- Closes a service window over a running belt pulley in a cast robot elbow.
- Window: 46 × 64 mm, in a flat machined pad of about 61 × 95 mm with the same centre.
- Four M4 threads, 44 × 78 mm apart, 9 mm deep. The screws are M4 × 10.
- Must keep out fingers, dust and glue drips. It carries no load.
- Comes off whenever the belt is changed or its tension measured.
- One in each robot, 200 a year.

With no load to carry, this is a flat plate that only has to stay flat between its screws. I laser-cut it from 3 mm 6061-T6. A 10 mm screw then has 7 mm of thread in the casting and doesn't reach the bottom of the hole.

At 60 × 92 mm it laps the window by 7 mm along the sides and 14 mm at the ends, where the screws are. It stays just inside the pad all round, so it rests on machined metal only. The 8 mm corners leave no sharp points for a hand or a cable.

The holes are 4.5 mm, which leaves 0.25 mm round each screw. That is enough because the threads are machined along with the pad, not placed by the casting. There is no bend. After the laser the edges are deburred, so that the plate lies flat and doesn't cut a hand, and then it is painted.

CAD program (CadQuery, mm):

```python
"""Side hatch."""

import cadquery as cq

CLEAR = {3: 3.4, 4: 4.5, 5: 5.5, 6: 6.6, 8: 9, 10: 11, 12: 13.5, 14: 15.5, 16: 17.5, 20: 22}
SIDE_HATCH = {
    "at": (20.5, -114, 40),  # over the pulley of motor 5
    "size": (60, 92),
    "window": (46, 64),
    "screws": [(x, z) for x in (-22, 22) for z in (-39, 39)],
}
HATCH_T = 3


def flat_plate(width, height, thickness, radius, holes=()):
    """holes: (diameter, places)."""
    plate = (
        cq.Workplane("XY")
        .box(width, height, thickness, centered=(True, True, False))
        .edges("|Z")
        .fillet(radius)
    )
    for d, places in holes:
        plate = plate.cut(cq.Workplane("XY").pushPoints(places).circle(d / 2).extrude(thickness))
    return plate


h = SIDE_HATCH

result = flat_plate(*h["size"], HATCH_T, 8, [(CLEAR[4], h["screws"])])
```
